The motor that bends a robot's wrist hangs on this plate, and moving the plate tensions its belt. The motor weighs 1.2 kg and has a 60 mm square face, a 50 mm pilot 3 mm long, and four holes for M4 screws on a 70 mm circle, at 45° to the forearm's length. The plate lies on a flat ledge in an aluminium forearm. From the motor's axis, its M4 threads are at ±43 mm along the forearm and ±12 mm across it; the belt runs 8° off that line. The recess round the ledge is 128 mm long and 65 mm wide, with round ends. The belt needs at least 1.5 mm of travel each way; at peak torque it pulls with 80 N on top of its tension. Each year takes 300 plates.

Two jobs meet here: holding the motor square, and letting it slide along the belt. A flat plate of S235, 4.76 mm thick, does both. The motor's M4 screws find nearly six turns of thread in it, so no nuts are needed in a recess where none could be reached.

Four slots, 4.8 mm wide and 3 mm between their end centres, run along the forearm, 8° off the belt. With the play round the screws they give 1.9 mm each way. Washers span them, and four clamped M4 screws hold far more than the belt's pull by friction.

The 50.3 mm hole clears the pilot closely enough to centre the motor. The outline is a taut band round the screw places, 104 x 62.5 mm, which leaves about 1 mm on each side of the recess. Outline, slots and pilot hole are laser-cut, the threads are drilled and tapped in a jig, and the plate is zinc plated.

The part in build123d (millimetres):

```python
"""J5 motor plate."""

import math
from typing import NamedTuple
from build123d import *

AZ = Plane.XY
CENTRE = [(0, 0)]


def polar(radius, angle):
    return radius * math.cos(math.radians(angle)), radius * math.sin(math.radians(angle))


def ring(d, count, first=0, about=(0, 0)):
    """Places on a bolt circle."""
    return [(about[0] + u, about[1] + v) for u, v in (polar(d / 2, first + k * 360 / count) for k in range(count))]


def corners(width, height, about=(0, 0)):
    """The four corners of a rectangle, anticlockwise."""
    return [(about[0] + u * width / 2, about[1] + v * height / 2) for u, v in ((1, -1), (1, 1), (-1, 1), (-1, -1))]


def discs(places, radius):
    return [(u, v, radius) for u, v in places]


class Holes(NamedTuple):
    """A pattern of holes along a way, from the level of their mouth to that of their end."""
    way: Plane
    at: list
    mouth: float
    end: float
    d: float
    kind: str = "drill"  # drill, ream, tap: through; blind ream, blind tap; bore: flat floor; seat: an H7 bore with a lead-in; groove: a ring of that outer size; slot: from one place to the other
    pitch: float = 0  # of a fine thread
    ramp: float = 0  # length of a seat's 30 degree lead-in for an O-ring


class Servo(NamedTuple):
    """A housed AC servomotor with brake and encoder; its shaft points along +z from the flange face."""
    watts: int
    torque: float
    side: float
    pilot: float
    spigot: float  # the pilot's length
    circle: float
    screw: int
    flange: float
    shaft: float
    reach: float
    end_screw: int
    stator: float
    brake: float
    encoder: float
    plug: float
    grams: int

    @property
    def shoulder(self):
        return self.spigot + 2


PITCH = {3: 0.5, 4: 0.7, 5: 0.8, 6: 1.0, 8: 1.25, 10: 1.5, 16: 2.0}  # ISO metric coarse
CLEAR = {3: 3.4, 4: 4.5, 5: 5.5, 6: 6.6, 8: 9, 10: 11, 16: 18}  # ISO 273 medium
LEAD_IN, RUN_OUT, REAM_STOCK, DRILL_POINT = 0.5, 3, 0.1, math.tan(math.radians(20))
RING_GROOVE = 2.4
J5_SERVO = Servo(200, 0.64, 60, 50, 3, 70, 4, 6, 14, 30, 5, 50, 32, 23, 12, 1200)


def servo_bolts(servo, about=(0, 0), turn=0):
    return ring(servo.circle, 4, 45 + turn, about)


J5_PLATE_THICK = 4.76
J5_SLOTS, J5_SLIDE = corners(24, 86), 3


def level(way, height):
    return way.offset(height)


def spot(way, place, height):
    return way.from_local_coords((*place, height))


def tangents(circles):
    """For each side of the hull round anticlockwise circles (u, v, r): the angle of its outward normal."""
    return [math.atan2(b[1] - a[1], b[0] - a[0]) - math.acos((a[2] - b[2]) / math.dist(a[:2], b[:2])) for a, b in zip(circles, circles[1:] + circles[:1])]


def hull(circles, grow=0.0):
    """The face that a taut band round the circles encloses."""
    if len(circles) == 1:
        return Face(Wire.make_circle(circles[0][2] + grow, Plane((*circles[0][:2], 0))))
    on = lambda c, a: (c[0] + (c[2] + grow) * math.cos(a), c[1] + (c[2] + grow) * math.sin(a))
    sides, edges = tangents(circles), []
    for k, c in enumerate(circles):
        come, go = sides[k - 1], sides[k]
        edges.append(Edge.make_three_point_arc(on(c, come), on(c, come + (go - come) % math.tau / 2), on(c, go)))
        edges.append(Edge.make_line(on(c, go), on(circles[(k + 1) % len(circles)], go)))
    return Face(Wire(edges))


def prism(way, circles, start, end, draft=0.0, edge=0.0):
    """The hull of the circles from one level to another; with draft it narrows toward the end, where edge rounds it."""
    foot, along = level(way, start) * hull(circles), way.z_dir * (end - start)
    foot = foot if foot.normal_at().dot(along) > 0 else -foot
    solid = Solid.extrude_taper(foot, along, draft) if draft else Solid.extrude(foot, along)
    return solid.fillet(edge, solid.faces().sort_by(Axis((0, 0, 0), along))[-1].edges()) if edge else solid


def pad(way, circles, start, end, draft=0.0, edge=0.0, mode=Mode.ADD):
    return add(prism(way, circles, start, end, draft, edge), mode=mode)


def spun(profile, way=AZ, at=(0, 0)):
    """The solid of a profile (radius, level) turned about a way; a third number rounds that corner."""
    points = [spot(way, (at[0] + p[0], at[1]), p[1]) for p in profile]
    outline = Face(Wire.make_polygon(points))
    for point, p in zip(points, profile):
        if len(p) > 2:
            outline = outline.fillet_2d(p[2], [min(outline.vertices(), key=lambda v: (Vector(v) - point).length)])
    return Solid.revolve(outline, 360, Axis(spot(way, at, 0), way.z_dir))


def turned(profile, way=AZ, at=(0, 0), mode=Mode.ADD):
    return add(spun(profile, way, at), mode=mode)


def tube(inner, outer, start, end, edge=0.0):
    """The profile of a ring or rod, with its outer edges broken."""
    step = math.copysign(edge, end - start)
    rim = [(outer / 2 - edge, start), (outer / 2, start + step), (outer / 2, end - step), (outer / 2 - edge, end)] if edge else [(outer / 2, start), (outer / 2, end)]
    return [(inner / 2, start), *rim, (inner / 2, end)]


def lead_in(h):
    """Width and length of the chamfer at a seat's mouth."""
    return (h.ramp * math.tan(math.radians(30)), h.ramp) if h.ramp else (LEAD_IN, LEAD_IN)


def hole_profile(h):
    """Radius and depth along one hole of a pattern."""
    r, depth = h.d / 2, abs(h.end - h.mouth)
    if h.kind == "seat":
        wide, long = lead_in(h)
        return [(r + wide, -1), (r + wide, 0), (r, long), (r, depth), (0, depth)]
    if h.kind.startswith("blind"):
        core, deeper = ((h.d - PITCH[h.d]) / 2, depth + RUN_OUT * PITCH[h.d]) if h.kind == "blind tap" else (r - REAM_STOCK, depth + 1)
        return [(r, -1), (r, depth), (core, depth), (core, deeper), (0, deeper + core * DRILL_POINT)]
    return [(r, -1), (r, depth), (0, depth)]


def holes(*patterns):
    """Cuts patterns of holes."""
    for h in patterns:
        if h.kind == "slot":
            pad(h.way, discs(h.at, h.d / 2), h.mouth, h.end, mode=Mode.SUBTRACT)
        elif h.kind == "groove":
            turned(tube(h.d - 2 * RING_GROOVE, h.d, h.mouth, h.end), h.way, h.at[0], Mode.SUBTRACT)
        else:
            into, profile = math.copysign(1, h.end - h.mouth), hole_profile(h)
            profile = [(0, 0)] + [(r, max(z, 0)) for r, z in (profile[1:] if h.kind == "seat" else profile)]
            add([spun([(r, h.mouth + into * z) for r, z in profile], h.way, place) for place in h.at], mode=Mode.SUBTRACT)


def flat(circles, thick, *patterns):
    """A flat blank: the hull of the circles, with its holes."""
    with BuildPart() as blank:
        pad(AZ, circles, 0, thick)
        holes(*patterns)
    return blank.part


J5_PLATE_HOLES = (Holes(AZ, CENTRE, 0, J5_PLATE_THICK, J5_SERVO.pilot + 0.3), Holes(AZ, servo_bolts(J5_SERVO), J5_PLATE_THICK, 0, 4, "tap"))


def j5_plate_blank():
    ears = sorted(discs(J5_SLOTS, 9) + discs(servo_bolts(J5_SERVO), 6.5), key=lambda c: math.atan2(c[1], c[0]))
    with BuildPart() as plate:
        add(flat(ears, J5_PLATE_THICK, J5_PLATE_HOLES[0]))
        with BuildSketch():
            with Locations(J5_SLOTS):
                SlotCenterToCenter(J5_SLIDE, CLEAR[4] + 0.3, rotation=90)
        extrude(amount=J5_PLATE_THICK, mode=Mode.SUBTRACT)
    return plate.part


with BuildPart() as plate:
    add(j5_plate_blank())
    holes(J5_PLATE_HOLES[1])

result = plate.part
```
